A crop-spraying drone's tank drains through a screw cap that also holds the strainer. This part gives the cap something to screw onto. Datum: the tank's outer face, z = 0, with z pointing away from the tank.

- Tank: HDPE, 3 mm wall, with a 30 mm hole.
- Cap: M36 × 2 internal thread, 6.5 mm long from its rim; its flat seat lies 10.5 mm from the rim. The rim must not touch the tank. A hose port in the cap's side must face the flow meter once the cap is tight.
- Between the seat and this part's end: a rubber gasket, 36 mm outside and 29 mm inside, squeezed to 1.7 mm. Inside it lies the strainer's rim, 28.6 mm across and 1.6 mm thick.
- The strainer's 20 mm cage passes through into the tank.
- Spray chemicals at 0.03 bar. The joint to the tank is permanent and must not leak.
- 120 a year.

The wall is too thin for a thread, so I add a neck. It is HDPE like the tank, so it can be spin-welded in without a second seal. Everything on it is round, and at 120 a year I turn it and need no mould.

A 30 mm spigot, 3 mm long, fills the hole, and the shoulder above it bears on the outer face. The neck stands 10 mm high. With the gasket squeezed, the cap's rim comes 8.8 mm down from the neck's end, which leaves 1.2 mm to the tank.

The 24 mm bore clears the strainer's cage by 2 mm all round. It leaves an end face from 24 to 34 mm across: the inner 2.3 mm traps the strainer's rim and the outer 2.5 mm presses the gasket. The M36 × 2 thread has a 1 mm chamfer at both ends; the one at the free end helps the cap to start. Where the thread starts decides which way the tightened cap's port points, so the spin weld is stopped at the angle that turns the port to the flow meter.

The model, in CadQuery:

```python
"""Outlet neck."""

import cadquery as cq

LEAD_IN = 0.5
TANK_WALL = 3
SUMP_Z = 132
OUTLET_SPIGOT = 30
OUTLET_D, OUTLET_PITCH, OUTLET_END, OUTLET_MOUTH = 36, 2, 122, 24  # its weld is stopped where the tightened cap's port faces the flow meter

OUTLET_NECK = (OUTLET_D, SUMP_Z - OUTLET_END, OUTLET_SPIGOT, OUTLET_PITCH, OUTLET_MOUTH)


def neck_section(diameter, height, spigot, pitch, bore):
    """A threaded neck that stands on the tank's wall at z = 0, its spigot in the wall."""
    r, edge = diameter / 2, pitch / 2
    return [(spigot / 2 - LEAD_IN, -TANK_WALL), (spigot / 2, LEAD_IN - TANK_WALL), (spigot / 2, 0), (r - edge, 0), (r, edge), (r, height - edge), (r - edge, height),
            (bore / 2, height), (bore / 2, -TANK_WALL)]


neck = (
    cq.Workplane("XZ")
    .polyline(neck_section(*OUTLET_NECK))
    .close()
    .revolve(360, (0, 0, 0), (0, 1, 0))
)

result = neck
```
